This conductor is the shield-side half of a 5.8 GHz video antenna with right-hand circular polarisation. The antenna has four loops in parallel, each about one wavelength round.

Look down the coax from its tip; the coax axis is the datum. The shield, 3.6 mm across, is cut square, and this part is soldered to its end. The 3 mm insulator carries on through. Four posts stand at 10.5 mm radius, 90° apart, with 1 mm tenons 0.9 mm long. A second conductor lies 6 mm above, joined to the coax core. Its spokes leave the core 70° anticlockwise of their posts and run back clockwise. For the right polarisation, this part's paths must turn the opposite way.

A plastic cover leaves 12.3 mm radius at the posts and 8.7 mm between them. The joints must survive crashes. Make 2,000 a year.

One wavelength at 5.8 GHz is 299.8/5.8 = 51.7 mm. Straight spokes to the posts would give loops of only 2 × 10.5 + 2 × 6 = 33 mm, so each path has to wander. Mine runs out to 7.6 mm radius, round an arc of 70° and on to the post: 7.6 + 9.3 + 2.9 = 19.8 mm. Two such paths and two 6 mm gaps make 51.6 mm.

The spokes leave 70° clockwise of their posts and the arcs run anticlockwise, against those of the conductor above.

I cut it by laser from 0.46 mm brass, which solders well. The tracks are 1.2 mm wide. The 6 mm hub has a 3.1 mm bore: it passes the insulator but rests on the shield's rim. The post holes are 1.1 mm in 2.7 mm pads, so the tenons set the angle and have room for solder. With its arcs reaching 8.2 mm and its pads 11.85, the spider fits the cover.

The model, in CadQuery:

```python
"""Lower spider. Sits on the cut end of the shield."""

from math import cos, radians, sin
import cadquery as cq

COAX_INSULATOR_D = 3
SPIDER_T = 0.46
SPIDER_HUB_D = 6
SPIDER_R = 7.6
SPOKE_W = 1.2
SPIDER_ARC = 70
POST_R = 10.5
POST_PAD_D = 2.7
TENON_D = 1


def polar(r, angle):
    return r * cos(radians(angle)), r * sin(radians(angle))


POSTS = [polar(POST_R, 90 * k) for k in range(4)]
bore = COAX_INSULATOR_D
hand = -1

spoke = (
    cq.Workplane("XY")
    .transformed(rotate=(0, 0, hand * SPIDER_ARC))
    .center(SPIDER_R / 2, 0)
    .rect(SPIDER_R, SPOKE_W)
    .extrude(SPIDER_T)
)

# Round-ended arc from the post's angle back to the spoke
r_in, r_out = SPIDER_R - SPOKE_W / 2, SPIDER_R + SPOKE_W / 2
end = hand * SPIDER_ARC
end_x, end_y = polar(SPIDER_R, end)
tip_x, tip_y = polar(SPOKE_W / 2, end + hand * 90)
arc = (
    cq.Workplane("XY")
    .moveTo(r_out, 0)
    .threePointArc(polar(r_out, end / 2), polar(r_out, end))
    .threePointArc((end_x + tip_x, end_y + tip_y), polar(r_in, end))
    .threePointArc(polar(r_in, end / 2), (r_in, 0))
    .threePointArc((SPIDER_R, -hand * SPOKE_W / 2), (r_out, 0))
    .close()
    .extrude(SPIDER_T)
)

link = (
    cq.Workplane("XY")
    .center((SPIDER_R + POST_R) / 2, 0)
    .rect(POST_R - SPIDER_R, SPOKE_W)
    .extrude(SPIDER_T)
)
pad = cq.Workplane("XY").center(POST_R, 0).circle(POST_PAD_D / 2).extrude(SPIDER_T)
leg = spoke.union(arc).union(link).union(pad)

spider = cq.Workplane("XY").circle(SPIDER_HUB_D / 2).extrude(SPIDER_T)
for k in range(4):
    spider = spider.union(leg.rotate((0, 0, 0), (0, 0, 1), 90 * k))

spider = (
    spider.faces(">Z")
    .workplane(origin=(0, 0, 0))
    .pushPoints(POSTS)
    .hole(TENON_D + 0.1)
    .faces(">Z")
    .workplane(origin=(0, 0, 0))
    .hole(bore + 0.1)
)

result = spider
```
